- First gear of a toy quadcopter's rotor drive, on the motor's shaft; it slows the rotor to a third of the motor's speed.
- Datum: the tip of the motor's shaft, measured toward the motor.
- Shaft: 1.0 mm across and 5 mm long, with a straight knurl of 1.08 mm from 0.4 to 2.4 mm.
- Mating gear: acetal, 42 teeth, module 0.3, 20°, profile shift -0.2, face from 0.2 to 2.2 mm, at 8.35 mm between axes.
- The motor goes in with the gear already on it, through a 5.3 mm hole.
- Duty: 28,700 rpm; torque 0.93 mN·m rated and 1.87 mN·m at the current limit. No grease is topped up.
- Yearly need: 800,000.

The ratio of three against 42 teeth gives 14 teeth. At 20° a standard gear undercuts below 17 teeth, so the profile is shifted by +0.2, more than the (17 - 14) / 17 = 0.18 needed. It also matches the mating gear's shift of -0.2. The tip circle becomes 4.9 mm and passes the 5.3 mm hole.

PA6 runs against acetal because unlike plastics wear less and run more quietly than a like pair. Moulding forms all the teeth at once and suits this volume.

At the current limit the tooth force is 1.87 / 2.1 = 0.89 N. With a form factor of about 0.3, the root sees 0.89 / (2 x 0.3 x 0.3) = 5 MPa, which is low for PA6.

The gear is 2.8 mm long and overlaps the mating face at both ends. Its 0.99 mm bore lets the 1.08 mm knurl bite, and a lead-in at the motor's end starts it straight.

CAD program (CadQuery, mm):

```python
"""Pinion."""

import math
import cadquery as cq

MODULE = 0.3
PINION_TEETH = 14
SHIFT = 0.2
DEDENDUM = 1.45
PINION_THINNED = 0.03
PINION_L = 2.8
PINION_BORE = 0.99


def teeth(count, shift, thinned):
    """The outline of an involute spur gear, 20 degrees."""
    angle, pitch = math.radians(20), MODULE * count / 2
    base, tip, root = pitch * math.cos(angle), pitch + MODULE * (1 + shift), pitch - MODULE * (DEDENDUM - shift)
    involute = lambda a: math.tan(a) - a
    half = lambda r: (MODULE * (math.pi / 2 + 2 * shift * math.tan(angle)) - thinned) / (2 * pitch) + involute(angle) - involute(math.acos(min(base / r, 1)))
    start, step = max(base, root + 0.08), 2 * math.pi / count
    middle = (start + tip) / 2
    at = lambda r, a: (r * math.cos(a), r * math.sin(a))
    outline = cq.Workplane("XY").moveTo(*at(start, -half(start)))
    for k in range(count):
        a = k * step
        outline = (
            outline.threePointArc(at(middle, a - half(middle)), at(tip, a - half(tip)))
            .lineTo(*at(tip, a + half(tip)))
            .threePointArc(at(middle, a + half(middle)), at(start, a + half(start)))
            .threePointArc(at(root, a + step / 2), at(start, a + step - half(start)))
        )
    return outline.close()


def make_pinion():
    lead = 0.15
    return (
        teeth(PINION_TEETH, SHIFT, PINION_THINNED)
        .extrude(PINION_L)
        .faces(">Z")
        .workplane(origin=(0, 0, PINION_L))
        .cskHole(PINION_BORE, PINION_BORE + 2 * lead, 90)
    )


result = make_pinion()
```
